The last gear of a floor robot's brush drive also has to turn the brush, which the owner takes out for cleaning. Datum: the gear's axis, with z = 0 at the gearbox's mounting face and the brush on the minus side. Sizes in mm.

- Driven by a PA6 idler: module 0.6, 36 teeth, profile shift -0.3, z = 8.2 to 12.0, centre distance 19.2.
- Runs in a bronze bush, bore 10, z = 1 to 7. A fixed pad faces it at z = 12.4.
- Passes a felt washer of bore 10.2 at z = -1.8 to -2.6.
- The brush has a square socket, 8.25 across with round corners, mouth at z = -2.7 and 7.5 deep. A dimple in its floor is 2.6 wide and 0.6 deep. The mouth flares over its first 3 mm.
- The brush swings in at 8 degrees while this part stays put.
- 1,000 rpm; 0.055 N m, at most 0.15.
- Hair and dust on the brush side.
- 100,000 a year.

Gear, journal and coupling turn as one, so they are one acetal piece, which slides well in bronze and leaves no joint to work loose.

The centre distance gives 2 x 19.2 / 0.6 - 36 = 28 teeth. At the peak they carry 150 / 8.4 = 18 N on a 3.6 mm face: 18 / (3.6 x 0.6 x 0.4) = 21 MPa. The journal is 9.94 mm across and parallel through the bush, from z = 1 to 7; it tapers with the draft only beyond that. With draft all along, its play would grow from 0.06 mm at one end of the bush to 0.19 at the other, so the gear could tilt by (0.06 + 0.19) / 2 / 6 = 0.021, or 1.2 degrees, and its teeth would then bear on their ends. The parallel journal halves the tilt, to 0.06 / 6 = 0.010, or 0.6 degrees; acetal leaves the mould over so short a length without draft. A collar 15 mm across stands 0.2 mm off the bush and takes thrust.

The coupling is a 7.8 mm square with 1.6 mm corner radii, which leaves 0.45 mm of play in the socket. It drives between 3 and 6 mm of depth. Beyond that the tip tapers at 20 degrees, so the brush can swing on at 8 degrees.

The inside is cored, 6.8 mm wide under the gear and 4.4 mm in the square, which keeps the walls of journal and square near 1.6 mm. Left solid round the core, the gear itself would be 3.8 mm thick. That is too thick: it is filled from the tip through the thin walls, which would freeze long before it did, so it would shrink unpacked, with voids and untrue teeth. The gear's open face therefore has a ring groove, 10 mm across inside, 12.6 outside and 3.4 deep. That leaves a rim of 1.5 mm under the teeth and a web of 1.6, from the collar's face at z = 7.2 to the groove's floor at 8.8. The collar is 15 mm across so that it carries the rim; at 12.6 only 0.4 mm would join rim and web. The idler's tips lie 0.6 x (18 + 1 - 0.3) = 11.2 mm from its axis, so the collar clears them by 19.2 - 11.2 - 7.5 = 0.5 mm. The gate is on the tip, where the socket's dimple clears what it leaves.

The model, in CadQuery:

```python
"""Drive gear. Gear, journal and the square that drives the roller."""

import math
import cadquery as cq

DRAFT = 0.6  # degrees
SPLIT = 8
STAGES = ((0.5, 12, 44), (0.6, 12, 50), (0.8, 12, 44))  # module, pinion, wheel; this gear takes only the second module
SHIFT, BACKLASH = 0.3, 0.16  # in modules
GEAR_Z = (2.2, 12.2)
ROLLER_HALF = 74.5
TUNNEL_HALF = 76.5
DECK_WALL = 1.8
DRIVE_TEETH = 28
DRIVE_BUSH = (10, 14, 6)
DRIVE_GROOVE = (10, 12.6, 3.4)  # inside, outside and depth of the groove between the gear's hub and rim
DRIVE_SQUARE = 7.8
DRIVE_CORNER = 1.6
DRIVE_BAND = (3, 6)
END_FLANGE = 1.1


def polar(r, angle):
    return r * math.cos(math.radians(angle)), r * math.sin(math.radians(angle))


def pad(w, r):
    return cq.Sketch().rect(w, w).vertices().fillet(r)


def disc(d):
    return cq.Sketch().circle(d / 2)


def teeth(module, count, shift, start, end):
    """A 20 degree involute spur gear. Pinions (shift > 0) have a tooth on the x axis, wheels a gap."""
    pitch, involute = module * count / 2, lambda a: math.tan(a) - a
    base, root, tip = pitch * math.cos(math.radians(20)), pitch + module * (shift - 1.25), pitch + module * (shift + 1)
    thickness = module * (math.pi / 2 + 2 * shift * math.tan(math.radians(20)) - BACKLASH / 2)
    half = lambda r: math.degrees(thickness / 2 / pitch + involute(math.radians(20)) - involute(math.acos(min(base / r, 1))))
    step, middle = 360 / count, (max(root, base) + tip) / 2
    first = step * (shift < 0) / 2
    gear = cq.Workplane("XY", origin=(0, 0, start)).moveTo(*polar(root, first - half(root)))
    for k in range(count):
        at = first + step * k
        gear = (
            gear.threePointArc(polar(middle, at - half(middle)), polar(tip, at - half(tip)))
            .lineTo(*polar(tip, at + half(tip)))
            .threePointArc(polar(middle, at + half(middle)), polar(root, at + half(root)))
        )
        if k < count - 1:
            gear = gear.lineTo(*polar(root, at + step - half(root)))
    return gear.close().extrude(end - start)


def pull(outline, start, end, draft=DRAFT):
    """Extrudes an outline along z from start, where it is widest, to end."""
    plane = cq.Plane(origin=(0, 0, start), xDir=(1, 0, 0), normal=(0, 0, 1 if end > start else -1))
    return cq.Workplane(plane).placeSketch(outline).extrude(abs(end - start), taper=draft)


def straight(outline, start, end):
    """The same without draft: pin holes, seats, gear teeth and pieces that aren't moulded."""
    return pull(outline, start, end, 0)


mouth = ROLLER_HALF + END_FLANGE - TUNNEL_HALF - DECK_WALL
shoulder, band, web = mouth + 0.3, mouth - DRIVE_BAND[1], GEAR_Z[1] - DRIVE_GROOVE[2]

result = (
    teeth(STAGES[1][0], DRIVE_TEETH, SHIFT, SPLIT + 0.4, GEAR_Z[1])
    .union(straight(disc(DRIVE_BUSH[1] + 1), 1.2 + DRIVE_BUSH[2], SPLIT + 0.4))  # the collar takes thrust and carries the rim
    .cut(pull(disc(DRIVE_GROOVE[1]), GEAR_Z[1], web))  # the groove keeps rim and web as thin as the walls that feed them
    .union(pull(disc(DRIVE_GROOVE[0]), web, GEAR_Z[1]))
    .union(straight(disc(DRIVE_BUSH[0] - 0.06), SPLIT, 1))  # parallel in the bush
    .union(pull(disc(DRIVE_BUSH[0] - 0.06), 1, shoulder))
    .union(pull(pad(DRIVE_SQUARE, DRIVE_CORNER), shoulder, band))
    .union(pull(pad(DRIVE_SQUARE - 0.2, DRIVE_CORNER - 0.1), band, band - 1.4, draft=20))
    .cut(pull(disc(DRIVE_BUSH[0] - 3.2), GEAR_Z[1], shoulder + 1.6))
    .cut(pull(disc(DRIVE_SQUARE - 3.4), shoulder + 1.6, band + 0.2))
)
```
